The elbow of a robot arm swings between two faces 128 mm apart and carries the drive that rolls the forearm; positions are from the middle of its pivot, x forward, y along the pivot, z up. At y = 44 a reducer drives it (66 mm pilot, eight M5 on 52 mm, 137 N m peak) inside an 80 x 95 x 7 mm seal, and at y = -50 it holds a hollow journal (92 mm pilot, six M5 on 83 mm) through which cables enter. The roll reducer sits at x = 77, z = 40 (64 mm pilot, twelve M3 on 74 mm) behind a 70 x 85 mm seal; its motor, 40 mm square and 108 mm long, lies at z = -15 with its flange at x = 31 on a 6 mm plate. An end stop presses the -y side with 3.2 kN at z = 61, and in an overrun at full speed it strikes there with 35 J. It is washed down; 400 a year.

This is a closed, watertight room with joints on three sides, so I cast it in A356 on its side, round one sand core, and machine the fits. Walls are about 6.5 mm.

The body is 102 mm wide. Round bosses reach y = ±62 and leave 2 mm to each neighbouring face. Inside, an 8 mm web takes the eight drive screws, whose heads are reached through the journal's side. The journal has a 10 mm wall, and the roll reducer an 8 mm one.

Two ribs, 10 mm thick and faced at x = 37, hold the motor's plate and lead its heat into the walls. The motor goes in through a rear window 76 mm wide and 109 mm high, which a cover closes.

Where the stop strikes, a replaceable block of soft aluminium sits in a seat 4 mm deep. In an overrun it crushes by about 4.3 mm, which keeps the mean force to about 8 kN (35 J / 4.3 mm); a hard block would pass on more. The seat's walls take the blow instead of the block's screws.

CAD program (build123d, mm):

```python
"""Elbow."""

import math
from functools import cache
from typing import NamedTuple
from build123d import *

X, Y, Z = Vector(1, 0, 0), Vector(0, 1, 0), Vector(0, 0, 1)
J4_RISE = 40
DRAFT, POCKET_DRAFT, STOCK = 1.1, 2, 2  # castings: degrees outside, degrees in pockets, stock on machined faces
LEAD_IN = 0.5
WIDE_PLAY = 0.12
PILOT_DEPTH = 2
CORE_R = 4  # inside corners of cored rooms
PITCH = {2.5: 0.45, 3: 0.5, 4: 0.7, 5: 0.8, 6: 1, 8: 1.25, 10: 1.5, 12: 1.75}
CLEARANCE = {2.5: 2.9, 3: 3.4, 4: 4.5, 5: 5.5, 6: 6.6, 10: 11}
SUNK_HEAD = 2.24  # ISO 10642: across, in diameters
PIN_D = 3
PIN_DEPTH = 5


class Reducer(NamedTuple):
    """A closed strain wave unit. z = 0 is the flange's front face; the output looks along +z."""

    body: float
    front: float  # to the output face
    flange: float
    flange_t: float
    pcd: float
    count: int
    screw: int
    rear_d: float
    rear: float
    out_d: float
    out_pcd: float
    out_count: int
    out_screw: int
    out_depth: float
    bore: float
    shaft: float
    in_d: float
    in_pcd: float
    in_screw: int
    in_depth: float
    in_proud: float

    @property
    def back(self):
        return self.flange_t + self.rear


class Tooth(NamedTuple):
    """A round-tooth belt and its pulleys."""

    pitch: float
    width: float
    back: float
    land: float
    outline: tuple  # half a belt tooth: along the belt, depth
    groove: tuple  # mouth, depth
    face: float
    flange_t: float
    flange_rise: float
    hub_d: float
    hub: float
    set_screw: int

    @property
    def wide(self):
        return self.face + 2 * self.flange_t


class Drive(NamedTuple):
    """A belt stage. One of its pulleys has an open side, so that the belt slides on once the motor is pushed in."""

    tooth: Tooth
    first: int  # teeth on the motor's pulley
    second: int
    belt: int
    flanges: tuple  # of each pulley
    hub_gap: float  # from the motor's flange to its pulley
    sunk: float = 0  # a reducer's input enters the second pulley so far
    web: float = 0  # under that pulley's screws
    hub_out: bool = False  # the first pulley's hub looks away from the motor

    @property
    def plane(self):
        return self.hub_gap + self.tooth.hub * (not self.hub_out) + self.tooth.wide / 2

    @property
    def hub_middle(self):
        return self.hub_gap + self.tooth.wide * self.hub_out + self.tooth.hub / 2

    @property
    def radii(self):
        return [n * self.tooth.pitch / math.tau for n in (self.first, self.second)]

    @property
    def centres(self):
        (r1, r2), c = self.radii, 100
        for _ in range(20):
            a = math.asin((r1 - r2) / c)
            c = (self.belt * self.tooth.pitch - r1 * (math.pi + 2 * a) - r2 * (math.pi - 2 * a)) / (2 * math.cos(a))
        return c


J3_GEAR = Reducer(80, 30, 100, 17, 92, 12, 4, 82, 4, 66, 52, 8, 5, 11.5, 0, 20, 36, 26, 4, 6.5, 5)  # round a size 25 set
J4_GEAR = Reducer(64, 13, 84, 7, 74, 12, 3, 64, 28.5, 54, 40, 12, 3, 4.5, 19, 24, 32, 25.5, 3, 4.5, 8)  # stock hollow unit, size 17
HTD3 = Tooth(3, 6, 0.799, 0.381, ((0.354, 1.148), (0.653, 0.944), (0.877, 0.553), (1.1, 0)), (2, 1.28), 7.5, 1, 1.6, 14, 6, 3)
J4_DRIVE = Drive(HTD3, 28, 44, 73, (2, 1), 7, 7, 2.5, True)
J3_SEAL = (80, 95, 7)
J4_SEAL = (70, 85, 6)
STOP_R = 3
RING_HALF = 62
WEB_HOLE = 40
WASHER_BAND = 2
JOURNAL_D = 92
JOURNAL_PCD = 83
JOURNAL_Y = -50
JOURNAL_WALL = 10
JOURNAL_MOUTH = 74
ARM_PIN_X = -50.5
ARM_SEAT = 74
ELBOW_HALF, ELBOW_FRONT, ELBOW_BACK_R, ELBOW_BELLY_R, ELBOW_CHIN = 51, 94, 90, 62, -10
ELBOW_SEAM, ELBOW_FLOOR, ELBOW_BOSS_R, ELBOW_EDGE, BELLY_EDGE, BELLY_PLUG_TURN = -50, -49, 54.5, 3, 10, -60
J3_BUFFER, J3_BUFFER_Z, J3_BUFFER_SCREW_Z, ELBOW_PLUGS = (28, 22, 12), 63, 60, ((35, 11), (65, 0))
J3_BUFFER_SUNK, J3_BUFFER_PITCH, J3_BUFFER_BOSS = 4, 11, 14  # its seat; its screws; the metal under it
J4_MARK = (4, 6, 50.5)  # grooves in elbow and neck take one gauge pin at zero: wide, long, from the axis
ELBOW_SCREW_Y = 44.5
ELBOW_SCREW_Z = (-39, 62)
ELBOW_WALL, ELBOW_WINDOW, J3_WEB, J4_SEAT, J4_WALL = 6.5, (-42, 67, 76, 8), 8, 77, 8
ELBOW_TIE_Z = -28  # below it the J3 bosses run into the belly's wall, so that the core has no thin fin
J4_PLATE, J4_PLATE_SCREW, J4_RIB = (20.5, 33, 57, 6), (-9.5, 23.75), (19, 33, -15, 10)  # behind, ahead, wide, thick; rib: from y, to y, top, thick
J3_OUTPUT_Y = ARM_SEAT - J3_GEAR.front
J4_MOTOR_X = J4_SEAT - J4_GEAR.rear - J4_GEAR.in_proud + J4_DRIVE.sunk - HTD3.wide / 2 - J4_DRIVE.plane
J4_RIB_X = J4_MOTOR_X + J4_PLATE[3]
J3_BUFFER_Y = J3_BUFFER_SUNK - ELBOW_HALF


def facing(point, out):
    """The plane through a point that looks along out."""
    return Plane(point, x_dir=Y if abs(Vector(out).X) > 0.99 else X if abs(Vector(out).X) < 0.01 else Z, z_dir=out)


def polar(r, degrees):
    return r * math.cos(math.radians(degrees)), r * math.sin(math.radians(degrees))


def circle_of(point, out, pcd, count, start=0):
    """Points on a bolt circle; count may be a list of angles."""
    angles = [start + 360 * k / count for k in range(count)] if isinstance(count, int) else count
    return [facing(point, out).from_local_coords(polar(pcd / 2, a)) for a in angles]


def lean(length, degrees=DRAFT):
    return length * math.tan(math.radians(degrees))


class Holes(NamedTuple):
    """Like holes that start at points of a face, which looks along out.

    kind: drill, sunk (with a countersink), spot (faced), tap, ream, bore (milled) or seat (a fit with a lead-in)."""

    name: str
    kind: str
    at: list
    out: Vector
    d: float
    depth: float
    blind: bool = False
    above: float = 0  # the cut starts so far above the points
    fine: float = 0  # pitch, if not coarse
    point: float = 140  # the drill's angle

    @property
    def pitch(self):
        return self.fine or PITCH[self.d]

    @property
    def screw(self):
        """The screw that passes a clearance hole."""
        return next(size for size, d in CLEARANCE.items() if d == self.d)

    @property
    def drill(self):
        return self.d - self.pitch if self.kind == "tap" else self.d - 0.2 if self.kind == "ream" else self.d

    @property
    def drilled(self):
        """Depth of the drill's full diameter."""
        return self.depth + (0 if not self.blind else 2 * self.pitch if self.kind == "tap" else 1 if self.kind == "ream" else 0)


def clear(name, at, out, screw, depth):
    return Holes(name, "drill", at, out, CLEARANCE[screw], depth)


def tapped(name, at, out, screw, depth, blind=True, **more):
    return Holes(name, "tap", at, out, screw, depth, blind, **more)


def bore(name, at, out, d, depth, kind="bore", **more):
    return Holes(name, kind, [Vector(at)], out, d, depth, **more)


def pin_hole(name, at, out, through=0):
    return Holes(name, "ream", at, out, PIN_D, through or PIN_DEPTH, not through)


def sunk_d(hole):
    return SUNK_HEAD * hole.screw + 0.1


def revolved(points):
    """The solid that an outline of (radius, z) sweeps about z."""
    return Solid.revolve(Face(Wire.make_polygon([(r, 0, z) for r, z in points])), 360, Axis.Z)


def cut_holes(*tables):
    for h in tables:
        r, outline = h.d / 2, [(0, h.above)]
        mouth = LEAD_IN if h.kind == "seat" else (sunk_d(h) - h.d) / 2 if h.kind == "sunk" else 0
        outline += [(r + mouth, h.above)] * bool(h.above) + ([(r + mouth, 0), (r, -mouth)] if mouth else [(r, 0)] * (not h.above)) + [(r, -h.depth)]
        if h.drilled > h.depth:
            outline += [(h.drill / 2, -h.depth), (h.drill / 2, -h.drilled)]
        outline += [(0, -h.drilled - h.blind * lean(h.drill / 2, 90 - h.point / 2))]
        with Locations(*[facing(p, h.out) for p in h.at]):
            add(revolved(outline), mode=Mode.SUBTRACT)


def rod(point, way, d, length, draft=0, mode=Mode.ADD):
    """A round boss or pocket from a point; with draft it narrows on its way."""
    add(facing(point, way) * revolved([(0, 0), (d / 2, 0), (d / 2 - lean(length, draft), length), (0, length)]), mode=mode)


def prism(sketch, y0, y1, draft=0):
    """A side view (x, z) drawn across from y0 to y1; with draft it narrows toward y1."""
    face = sketch.face()
    face = face if face.normal_at().Z > 0 else -face
    solid = Plane.XZ * (Solid.extrude_taper(face, Z * abs(y1 - y0), draft) if draft else Solid.extrude(face, Z * abs(y1 - y0)))
    return Pos(0, y0, 0) * (solid.mirror(Plane.XZ) if y1 > y0 else solid)


def slab(sketch, y0, y1, draft=0, mode=Mode.ADD):
    add(prism(sketch, y0, y1, draft), mode=mode)


def block(xs, ys, zs, mode=Mode.ADD):
    low = [min(v) for v in (xs, ys, zs)]
    add(Solid.make_box(*[max(v) - min(v) for v in (xs, ys, zs)], Plane(low)), mode=mode)


def window(u0, u1, v0, v1, r):
    with BuildSketch() as sketch:
        with Locations(((u0 + u1) / 2, (v0 + v1) / 2)):
            RectangleRounded(u1 - u0, v1 - v0, r)
    return sketch.sketch


def centred(size, r):
    return window(-size[0] / 2, size[0] / 2, -size[1] / 2, size[1] / 2, r)


def notches(plane, screws, wide, deep):
    """Open-ended slots in a face, here the gauge pin's groove; angle looks outward."""
    with BuildSketch(plane) as seats:
        for u, v, angle in screws:
            with Locations(Location((u, v), angle) * Pos(wide / 2, 0)):
                SlotCenterToCenter(wide, wide)
    extrude(seats.sketch, deep, mode=Mode.SUBTRACT)


O = Vector(0, 0, 0)


def joint_room(centre, gear, seal, output_y):
    """What the core leaves of a main joint's bores: the journal's side, the web's hole and the reducer's side."""
    outer = RING_HALF + STOCK
    steps = [(JOURNAL_D - 2 * STOCK, -outer, JOURNAL_Y - STOCK), (JOURNAL_MOUTH, JOURNAL_Y - STOCK, 0), (WEB_HOLE - 2 * STOCK, 0, output_y + PILOT_DEPTH + STOCK),
             (gear.body, output_y + PILOT_DEPTH + STOCK, RING_HALF - seal[2] + STOCK), (seal[1] - 2 * STOCK, RING_HALF - seal[2] + STOCK, outer)]
    return facing(centre, Y) * revolved([(0, -outer), *[(d / 2, y) for d, *ends in steps for y in ends], (0, outer)])


def washer_size(gear):
    """Outside and bore of the ring under a reducer's output screws."""
    return [gear.out_pcd + side * WASHER_BAND * gear.out_screw for side in (1, -1)]


def reducer_side(name, centre, gear, seal, output_y, web):
    """The datum bore is cut with the output pilot, and the journal's pilot is centred on it."""
    face = RING_HALF - seal[2]
    return [
        bore(f"{name} seal seat", centre + Y * RING_HALF, Y, seal[1], seal[2], "seat"),
        bore(f"room for the {name} reducer", centre + Y * face, Y, gear.body + 4, face - output_y - PILOT_DEPTH),
        bore(f"{name} output pilot", centre + Y * (output_y + PILOT_DEPTH), Y, gear.out_d, PILOT_DEPTH, "seat"),
        bore(f"{name} datum bore", centre + Y * output_y, Y, WEB_HOLE, web + STOCK, "seat"),
        clear(f"{name} output screws", circle_of(centre + Y * output_y, Y, gear.out_pcd, gear.out_count), Y, gear.out_screw, web + STOCK + 1),
    ]


def journal_side(name, centre, gear, heads_y):
    return [
        bore(f"{name} journal pilot", centre - Y * RING_HALF, -Y, JOURNAL_D, RING_HALF + JOURNAL_Y, "seat"),
        bore(f"face under the {name} output screws", centre + Y * (heads_y - STOCK), -Y, washer_size(gear)[0] + 1, STOCK),
        tapped(f"{name} journal screws", circle_of(centre + Y * JOURNAL_Y, -Y, JOURNAL_PCD, 6, 30), -Y, 5, JOURNAL_WALL, False),
        pin_hole(f"{name} gauge pin", [centre + Vector(ARM_PIN_X, -RING_HALF, 0)], -Y),
    ]


def at_y(points, y):
    return [Vector(p[0], y, p[1]) for p in points]


J4_AT = Z * J4_RISE
ELBOW_SCREWS = [(side * ELBOW_SCREW_Y, z, 90 - side * 90) for side in (1, -1) for z in ELBOW_SCREW_Z]  # y, z, the way out
BELLY_TURN = math.degrees(math.atan2(ELBOW_CHIN, ELBOW_FRONT) - math.acos(ELBOW_BELLY_R / math.hypot(ELBOW_FRONT, ELBOW_CHIN)))


def elbow_outline(by, front, rear):
    """The elbow from the side, drawn in by so much, between two upright ends."""
    top, belly, floor = ELBOW_BACK_R - by, ELBOW_BELLY_R - by, ELBOW_FLOOR + by
    touch, heel, seam = polar(belly, BELLY_TURN), (-math.sqrt(belly**2 - floor**2), floor), (rear, math.sqrt(top**2 - rear**2))
    with BuildSketch() as outline:
        with BuildLine():
            Polyline(touch, (front, touch[1] + lean(front - touch[0], BELLY_TURN + 90)), (front, top), (0, top))
            RadiusArc((0, top), seam, -top)
            Polyline(seam, (rear, floor), heel)
            ThreePointArc(heel, (0, -belly), touch)
        make_face()
    return outline.sketch


@cache
def elbow_outside():
    spread = lean(ELBOW_HALF)
    with BuildPart() as elbow:
        for side in (1, -1):
            slab(elbow_outline(-spread / 2, ELBOW_FRONT + STOCK + spread, -ELBOW_BOSS_R - 0.5 - spread), 0, side * ELBOW_HALF, DRAFT)
        for way, r in ((1, ELBOW_EDGE), (-1, BELLY_EDGE)):
            rims = [e for side in (0, -1) for e in elbow.faces().sort_by(Axis.Y)[side].edges()]
            fillet([e for e in rims if ELBOW_SEAM < e.center().X < ELBOW_FRONT and e.center().Z * way > 0 and e.length > 30], r)
        for side in (1, -1):
            root = ELBOW_HALF - BELLY_EDGE
            rod(Y * side * root, Y * side, 2 * (ELBOW_BOSS_R + lean(BELLY_EDGE, POCKET_DRAFT)), RING_HALF + STOCK - root, POCKET_DRAFT)
    return elbow.part


def elbow_window(by=0):
    low, high, wide, r = ELBOW_WINDOW
    return window(by - wide / 2, wide / 2 - by, low + by, high - by, r)


@cache
def elbow_room():
    half, front = ELBOW_HALF - ELBOW_WALL, J4_SEAT - J4_WALL
    with BuildPart() as room:
        slab(elbow_outline(ELBOW_WALL, front, ELBOW_SEAM + 8), -half, half)
        fillet([e for side in (0, -1) for e in room.faces().sort_by(Axis.Y)[side].edges()], CORE_R)
        for y, z, _ in ELBOW_SCREWS:
            rod((ELBOW_SEAM, y, z), X, 10, 12, mode=Mode.SUBTRACT)
        for side, y in ((1, J3_OUTPUT_Y - J3_WEB - STOCK), (-1, JOURNAL_Y + JOURNAL_WALL)):
            rod(Y * y, Y * side, 2 * ELBOW_BOSS_R, 20, mode=Mode.SUBTRACT)
            block((-ELBOW_BELLY_R, ELBOW_BELLY_R), (y, side * ELBOW_HALF), (-ELBOW_BELLY_R, ELBOW_TIE_Z), Mode.SUBTRACT)
        slab(Pos(0, J3_BUFFER_Z) * centred([v + 2 * CORE_R for v in J3_BUFFER[:2]], CORE_R), -ELBOW_HALF, J3_BUFFER_Y + J3_BUFFER_BOSS, mode=Mode.SUBTRACT)
        add(joint_room(O, J3_GEAR, J3_SEAL, J3_OUTPUT_Y))
        for ys in ((J4_RIB[0], J3_OUTPUT_Y - J3_WEB - STOCK), (-J4_RIB[0], -J4_RIB[1])):  # ribs carry the J4 motor and take its heat
            block((J4_RIB_X - STOCK, J4_RIB_X + J4_RIB[3]), ys, (-ELBOW_BELLY_R, J4_RIB[2]), Mode.SUBTRACT)
        rod(J4_AT + X * (front - 1), X, J4_GEAR.rear_d - 2 * STOCK, 20)
        rod(J4_AT + X * (J4_SEAT + STOCK), X, J4_SEAL[1] - 2 * STOCK, ELBOW_FRONT - J4_SEAT + 2)
        extrude(Plane.YZ.offset(ELBOW_SEAM + 9) * elbow_window(), -18)
    return room.part


def j4_plate_seat():
    """The cutter reaches it through the rear window."""
    return Plane.YZ.offset(J4_RIB_X) * window(1 - J4_RIB[1], J4_RIB[1] - 1, ELBOW_WINDOW[0] + 0.5, J4_RIB[2] + 9, 8.5)


def j3_buffer_seat():
    return facing((0, J3_BUFFER_Y, J3_BUFFER_Z), -Y) * centred([v + WIDE_PLAY for v in J3_BUFFER[:2]], STOP_R)


J3_BUFFER_SCREWS = tapped("J3 buffer screws", [Vector(i * J3_BUFFER_PITCH / 2, J3_BUFFER_Y, J3_BUFFER_SCREW_Z) for i in (1, -1)], -Y, 4, 9.5)
ELBOW_FAR = reducer_side("J3", O, J3_GEAR, J3_SEAL, J3_OUTPUT_Y, J3_WEB)
ELBOW_NEAR = journal_side("J3", O, J3_GEAR, J3_OUTPUT_Y - J3_WEB)
ELBOW_NOSE = [
    bore("J4 seal seat", J4_AT + X * ELBOW_FRONT, X, J4_SEAL[1], ELBOW_FRONT - J4_SEAT, "seat"),
    bore("J4 reducer pilot", J4_AT + X * J4_SEAT, X, J4_GEAR.rear_d, J4_WALL, "seat"),
    tapped("J4 reducer screws", circle_of(J4_AT + X * J4_SEAT, X, J4_GEAR.pcd, J4_GEAR.count, 15), X, J4_GEAR.screw, J4_WALL, False),
]
ELBOW_REAR = [tapped("cover screws", [Vector(ELBOW_SEAM, y, z) for y, z, _ in ELBOW_SCREWS], -X, 3, 7)]
ELBOW_TOP = [tapped("service ports", [Vector(x - 4, y, ELBOW_BACK_R) for x, y in ELBOW_PLUGS], Z, 6, ELBOW_WALL, False, above=1)]
BELLY_WAY = at_y([polar(1, BELLY_PLUG_TURN)], 0)[0]
ELBOW_BELLY = tapped("drain port", [BELLY_WAY * (ELBOW_BELLY_R + lean(ELBOW_HALF) / 2)], BELLY_WAY, 8, ELBOW_WALL + 1, False, above=0.5)
J4_RIB_HOLES = tapped("motor plate screws", [Vector(J4_RIB_X, i * J4_PLATE_SCREW[1], J4_RISE - J4_DRIVE.centres + J4_PLATE_SCREW[0]) for i in (1, -1)], -X, 4, J4_RIB[3], False)


@cache
def make_elbow():
    with BuildPart() as elbow:
        add(elbow_outside())
        add(elbow_room(), mode=Mode.SUBTRACT)
        block((ELBOW_FRONT, 120), (-70, 70), (-100, 100), Mode.SUBTRACT)
        block((ELBOW_SEAM, -80), (-ELBOW_HALF - 0.3, ELBOW_HALF + 0.3), (-100, 100), Mode.SUBTRACT)
        for side in (1, -1):
            rod(Y * side * RING_HALF, Y * side, 2 * ELBOW_BELLY_R, 5, mode=Mode.SUBTRACT)
        extrude(j4_plate_seat(), 2 * STOCK, dir=-X, mode=Mode.SUBTRACT)
        extrude(j3_buffer_seat(), RING_HALF + J3_BUFFER_Y, dir=-Y, mode=Mode.SUBTRACT)
        notches(Plane.YZ.offset(ELBOW_FRONT), [(0, J4_RISE + J4_MARK[2], 90)], J4_MARK[0], -J4_MARK[1])
        cut_holes(*ELBOW_FAR, *ELBOW_NEAR, *ELBOW_NOSE, *ELBOW_REAR, *ELBOW_TOP, ELBOW_BELLY, J4_RIB_HOLES, J3_BUFFER_SCREWS)
    return elbow.part


result = make_elbow()
```
